A servo motor's rear ball bearing must slide lengthwise as the motor warms, and its seat must not wear or open. The bracket round it is aluminium, so a separate seat is wanted. Datum: the mouth of the bracket's bore, on the shaft axis; depths run inward.

- Bracket bore 28.000 ± 0.008 mm, 6.2 mm deep, then a step down to a 26 mm pocket. The bracket is much stiffer near the step.
- Bearing 24 mm outside, 6 mm wide, from depth 1 to 7 mm. It enters from the mouth.
- A wave washer, 25.6 mm outside, lies behind the bearing from depth 7 mm. The seat must keep it in, yet let it move forward 0.5 mm with the bearing.
- 114 N radial, up to 100 °C.
- 50,000 a year.

Steel expands like the bearing, so the clearance changes little between cold and hot, and it resists wear from the sliding ring. I turn the sleeve from C45 and grind the bore.

The outside is 28.05 mm, 0.05 mm tight in the bracket. Aluminium outgrows steel by about 0.025 mm at 100 °C, so around half the grip is left. Pressing in closes the bore, so it is ground to 24.035 mm and should end near 24.02 mm, a sliding fit; the closing needs gauging on first parts.

The last 2.2 mm of the outside taper by 0.3 mm on the radius. This guides the sleeve in and keeps it off the bracket's stiff root, which would pinch the bore at one end.

At 6.2 mm long it seats on the step, ends 0.8 mm ahead of the washer and traps it. A 1 mm lead-in at the mouth guides the bearing.

CAD program (build123d, mm):

```python
"""Bearing sleeve."""

from build123d import *

LEAD_IN = 0.3
REAR_OD = 24
REAR_PLAY = 0.035  # closes to the middle of G7 as the sleeve is pressed in
SLEEVE_D, SLEEVE_TIGHT, SLEEVE_L, SLEEVE_LEAD = 28, 0.05, 6.2, 1  # steel seat of the floating bearing; half its grip is left at 100 C
SLEEVE_NOSE = 2.2  # its tapered end stays clear of the hub's stiff root, so that the bore closes evenly


def half_section(points):
    """A closed outline of (radius, z), ready to revolve."""
    with BuildSketch(Plane.XZ) as section:
        with BuildLine():
            Polyline(*points, close=True)
        make_face()
    return section.sketch


def sleeve_profile():
    """The outside and the bore, each from the mouth to the far end."""
    outer, inner = (SLEEVE_D + SLEEVE_TIGHT) / 2, (REAR_OD + REAR_PLAY) / 2
    return ([(outer, 0), (outer, SLEEVE_L - SLEEVE_NOSE), (outer - LEAD_IN, SLEEVE_L)],
            [(inner + SLEEVE_LEAD / 2, 0), (inner, SLEEVE_LEAD), (inner, SLEEVE_L)])


outside, bore = sleeve_profile()
with BuildPart() as sleeve:
    revolve(half_section([*outside, *bore[::-1]]))

result = sleeve.part
```
